- Common seat for a taping machine's track. x along the tape, y to the front, z from the bench; top at z 130.
- Wall ledges at z 120: y −153 to −135.5 and 124 to 139; bend radius 1.5. End plates: x −368.5 and 370.
- Duct and control box occupy x above 89.5, y below −121. The duct's ledge, also at z 120, carries the deck at x 89.5 to 175, y −121.5 to −101.5. The box is screwed to the deck's edge.
- Fixed rail: y −25 to 0.
- Two ball guides, 12 × 115, 8 high, along y at x −291 and 315, centred on y 54. Pockets 16 deep hang over them from tape at z 153.8.
- Width screw hangs below at x 30. Its 8 mm drive pin must stop at y 23.5 and travels to 88.5.
- Rail keeper: 10.6 wide at x 150, y 8 to 93.
- Slide strip under the moving rail's entry end: x −346 to −336, y 0 to 100, 3 high, of which 0.5 stands above the deck.
- Two table supports on top: M5 screws at x −235.5 and −35.5, y −110.5 and 130.
- Air cylinders dip to z 125: x 252 to 282, y −48 to 120.
- Two people lift the machine, so weight counts.
- 120 yearly.

Rails and guides need one flat, true seat, but people must lift it. The deck is milled from 10 mm 6061 plate: 1.9 dm³ × 2.7 = 5.1 kg, against 15 kg in steel. Ten millimetres also takes M5 threads in the rear edge, with 2.5 mm of metal above and below.

The ball guides lie in grooves 2.5 mm deep, which leaves 18.3 mm under the tape. On the surface they would leave 15.8 mm, too little for 16 mm pockets. One groove wall sets each guide square.

The drive pin's 10 mm slot ends at a 4 mm web, which stops the pin at the narrowest tape. An 11 mm slot guides the keeper, and a 67.5 × 200 mm window clears the cylinders.

The long lower edges are chamfered 1.2 mm, because square ones would ride up on the ledges' bends. An 8 mm relief clears the notch's inner corner. Anodising follows, with the threads masked.

The part in CadQuery (millimetres):

```python
"""Deck."""

import cadquery as cq

PITCH = {3: 0.5, 4: 0.7, 5: 0.8, 6: 1, 8: 1.25, 14: 2}
CLEAR = {3: 3.4, 4: 4.5, 5: 5.5, 6: 6.6}
COUNTERBORE = {3: 6, 4: 8, 5: 10, 6: 11}
DOWEL_PRESS = 0.02

SHEET = 1.52
PLATE = 3.04
BODY_X = 371.5
DECK_Z = 130
DECK_T = 10
INNER_X = (PLATE - BODY_X, BODY_X - SHEET)
DECK_Y, DECK_GAP, DECK_EDGE = (-152.5, 138.5), 0.5, 1.2
RIB_X = 88
BOX_Y = (-292, -121)
DUCT_X = RIB_X + SHEET
WINDOW_X, WINDOW_Y = (225, 292.5), (-76, 124)
DECK_ROW = (-141, 130, -111)  # rear apron, front apron, duct
DECK_HOLES = [(-291, DECK_ROW[0]), (0, DECK_ROW[0]), (-291, DECK_ROW[1]), (0, DECK_ROW[1]), (309, DECK_ROW[1]), (110.5, DECK_ROW[2]), (155.5, DECK_ROW[2])]
TOOLING_HOLES, TOOLING_D = [(344, -66), (344, DECK_ROW[1])], 6
STRIP_X, STRIP_Y, STRIP_DEEP = (-346, -336), (0, 100), 2.5
RAIL_W = 25
TAPE_W = 72
NARROWEST_TAPE = 8
TAPE_PLAY = 0.4
REAR_LEDGE, WIDE_LEDGE = 3.25, 4.75  # the largest pockets of each width hang between the rails' faces
NARROW_LEDGE = 0.75
RAIL_GAP = TAPE_W + TAPE_PLAY - REAR_LEDGE - WIDE_LEDGE
NARROWEST_GAP = NARROWEST_TAPE + TAPE_PLAY - REAR_LEDGE - NARROW_LEDGE
RAIL_SCREWS = [(x, -10) for x in (-200, 71, 336)]
RAIL_DOWELS, RAIL_DOWEL_D, RAIL_DOWEL_L = [(x, -RAIL_W / 2, DECK_Z) for x in (-345, 360)], 5, 12
GUIDE_X = (-291, 315)
GUIDE_Y = 54
GUIDE_L = 115
GUIDE_PITCH = 25
GUIDE_W = 12
GUIDE_Z = DECK_Z - 2.5
KEEPER_X = 150
KEEPER_SLOT = 11
KEEPER_SLOT_Y = (-6, 124)
SUPPORT_X = -135.5
SUPPORT_SCREWS = [(SUPPORT_X + x, y) for y in (-110.5, DECK_ROW[1]) for x in (-100, 100)]
LEAD_X = 30
SEAT_Y = (-30.5, 102.5)
SEAT_T = 13
SEAT_SCREWS = [(LEAD_X + x, y) for y in (SEAT_Y[0] - SEAT_T / 2, SEAT_Y[1] + SEAT_T / 2) for x in (-14, 14)]
NUT_Y = (77.5, 97.5)
DOG_Y = 83.5
DOG_D = 8
DOG_SLOT = DOG_D + 2
WIDTH_RANGE = (round(NARROWEST_GAP - RAIL_GAP), SEAT_Y[1] - NUT_Y[1])
STOP_WEB_Y = [DOG_Y + WIDTH_RANGE[0] - DOG_D / 2 - t for t in (4, 0)]  # a web across the deck's slot stops the pin at 8 mm tape
WALL_Y = BOX_Y[1] - SHEET
BOX_DECK_SCREWS = [(x, WALL_Y, DECK_Z - DECK_T / 2) for x in (200, 280, 360)]


def pocket(x, y, r, depth):
    """A pocket with round corners, down from the deck's top."""
    return (
        cq.Workplane("XY", origin=(sum(x) / 2, sum(y) / 2, DECK_Z))
        .rect(x[1] - x[0], y[1] - y[0])
        .extrude(-depth)
        .edges("|Z")
        .fillet(r)
    )


def slot(x, y, width, depth):
    """An upright slot between two centres along y."""
    return (
        cq.Workplane("XY", origin=(x, sum(y) / 2, DECK_Z))
        .slot2D(y[1] - y[0] + width, width, 90)
        .extrude(-depth)
    )


def drilled(d, depth, drill, drill_depth):
    """A blind hole down from the origin; the drill goes deeper and leaves its point."""
    return (
        cq.Workplane("XZ")
        .polyline([
            (0, 0),
            (d / 2, 0),
            (d / 2, -depth),
            (drill / 2, -depth),
            (drill / 2, -drill_depth),
            (0, -drill_depth - 0.3 * drill),
        ])
        .close()
        .revolve(360, (0, 0, 0), (0, 1, 0))
    )


def tapped(d, length, spare=2):
    """A blind tapped hole, spare pitches past the screw with the tap drill two more."""
    pitch = PITCH[d]
    return drilled(d, length + spare * pitch, d - pitch, length + (spare + 2) * pitch)


x0, x1 = INNER_X[0] + DECK_GAP, INNER_X[1] - DECK_GAP
notch = DUCT_X - DECK_GAP

deck = (
    cq.Workplane("XY", origin=(0, 0, DECK_Z))
    .polyline([(x0, DECK_Y[0]), (notch, DECK_Y[0]), (notch, BOX_Y[1]), (x1, BOX_Y[1]), (x1, DECK_Y[1]), (x0, DECK_Y[1])])
    .close()
    .extrude(-DECK_T)
    # the lower edges clear the aprons' bends
    .faces("<Z").edges("|X").chamfer(DECK_EDGE)
    # corner relief
    .pushPoints([(notch + 2, BOX_Y[1] - 2)]).hole(8)
)

deck = deck.cut(pocket(WINDOW_X, WINDOW_Y, 3.5, DECK_T))  # round corners
deck = deck.cut(slot(KEEPER_X, (KEEPER_SLOT_Y[0] + KEEPER_SLOT / 2, KEEPER_SLOT_Y[1] - KEEPER_SLOT / 2), KEEPER_SLOT, DECK_T))
deck = deck.cut(slot(LEAD_X, (0, STOP_WEB_Y[0] - DOG_SLOT / 2), DOG_SLOT, DECK_T))
deck = deck.cut(slot(LEAD_X, (STOP_WEB_Y[1] + DOG_SLOT / 2, DOG_Y + WIDTH_RANGE[1] + 1), DOG_SLOT, DECK_T))
deck = deck.cut(slot(sum(STRIP_X) / 2, STRIP_Y, STRIP_X[1] - STRIP_X[0] + 0.2, STRIP_DEEP))
for x in GUIDE_X:
    guide_y = (GUIDE_Y - (GUIDE_L + 7) / 2, GUIDE_Y + (GUIDE_L + 7) / 2)
    deck = deck.cut(pocket((x - GUIDE_W / 2, x + GUIDE_W / 2 + 0.2), guide_y, 3.5, DECK_Z - GUIDE_Z))

deck = (
    deck
    .pushPoints(TOOLING_HOLES).hole(TOOLING_D)
    .pushPoints(DECK_HOLES).cboreHole(CLEAR[4], COUNTERBORE[4], 4.5)
    .pushPoints(SEAT_SCREWS).cboreHole(CLEAR[5], COUNTERBORE[5], 5.5)
    .pushPoints(RAIL_SCREWS).hole(5)
    .pushPoints(SUPPORT_SCREWS).hole(5)
    .pushPoints([(x, GUIDE_Y + k * GUIDE_PITCH) for x in GUIDE_X for k in (-2, 0, 2)]).hole(3)
)

# Blind and reamed dowel holes
dowel_d = RAIL_DOWEL_D - DOWEL_PRESS
dowel_hole = drilled(dowel_d, RAIL_DOWEL_L / 2, round(dowel_d - 0.2, 1), RAIL_DOWEL_L / 2 + 0.5)
for place in RAIL_DOWELS:
    deck = deck.cut(dowel_hole.translate(place))

guide_hole = tapped(3, 8, spare=1.5)
for x in GUIDE_X:
    for k in (-1, 1):
        deck = deck.cut(guide_hole.translate((x, GUIDE_Y + k * GUIDE_PITCH, GUIDE_Z + 3.5)))

box_hole = tapped(5, 12).rotate((0, 0, 0), (1, 0, 0), 90)
for place in BOX_DECK_SCREWS:
    deck = deck.cut(box_hole.translate(place))

result = deck
```
